- Wanted: a distance piece between the two frame plates of a survey drone, two on each side of a hatch.
- The plates' inner faces are 44 mm apart. Both have a 3.4 mm hole on the piece's axis.
- From below, an M3 screw reaches 7.5 mm past the lower plate. From above, another also holds the hatch's tray and reaches 6.5 mm past the upper plate.
- Each screw clamps with about 1.5 kN.
- The hatch's edge is 8 mm from the axis. The skin of a cable loop passes about 7 mm from it and moves when the drone is folded.
- Indoors in the body; some damp.
- 240 a year.

Length is what matters here: 44 mm between two square faces, the same on all four, or the plates bow when the screws are tightened. I saw the piece from drawn 8 mm bar in 6061, so the outside needs no cutting. Each end is then faced, chamfered by 0.3 mm and tapped on the lathe, and the piece is anodised against damp.

An 8 mm bar leaves 2.5 mm of wall round the M3 thread and 3 mm to the moving cable. The ring that bears on the plate, from 3.4 to 7.4 mm diameter, has 34 mm², so 1.5 kN presses with 44 MPa, which both metals bear easily.

The threads are 9 mm deep, so neither screw bottoms before it clamps. The tap drill goes 1.5 mm deeper.

CAD program (build123d, mm):

```python
"""Standoff."""

from build123d import *

PITCH = {3: 0.5, 4: 0.7, 5: 0.8}
FRAME_GAP = 44
STANDOFF_D, STANDOFF_TAP = 8, 9
DOWN = Rot(180, 0, 0)


def half_section(outline, along="Z"):
    """The half section of a turned piece, from (radius, length) corners."""
    with BuildSketch(Plane.XZ if along == "Z" else Plane.XY) as section:
        with BuildLine():
            Polyline(*(p if along == "Z" else p[::-1] for p in outline), close=True)
        make_face()
    return section.sketch


def bush_outline(bore, d, length, edge=0.3):
    return [(bore / 2, 0), (d / 2 - edge, 0), (d / 2, edge), (d / 2, length - edge), (d / 2 - edge, length), (bore / 2, length)]


def tapped(d, depth):
    """A blind tapped hole: the thread at its major diameter, and the tap drill 3 pitches deeper."""
    Hole(d / 2, depth)
    Hole((d - PITCH[d]) / 2, depth + 3 * PITCH[d])


STANDOFF_OUTLINE = bush_outline(0, STANDOFF_D, FRAME_GAP)

with BuildPart() as standoff:
    revolve(half_section(STANDOFF_OUTLINE), Axis.Z)
    with Locations(Pos(0, 0, FRAME_GAP), DOWN):
        tapped(3, STANDOFF_TAP)

result = standoff.part
```
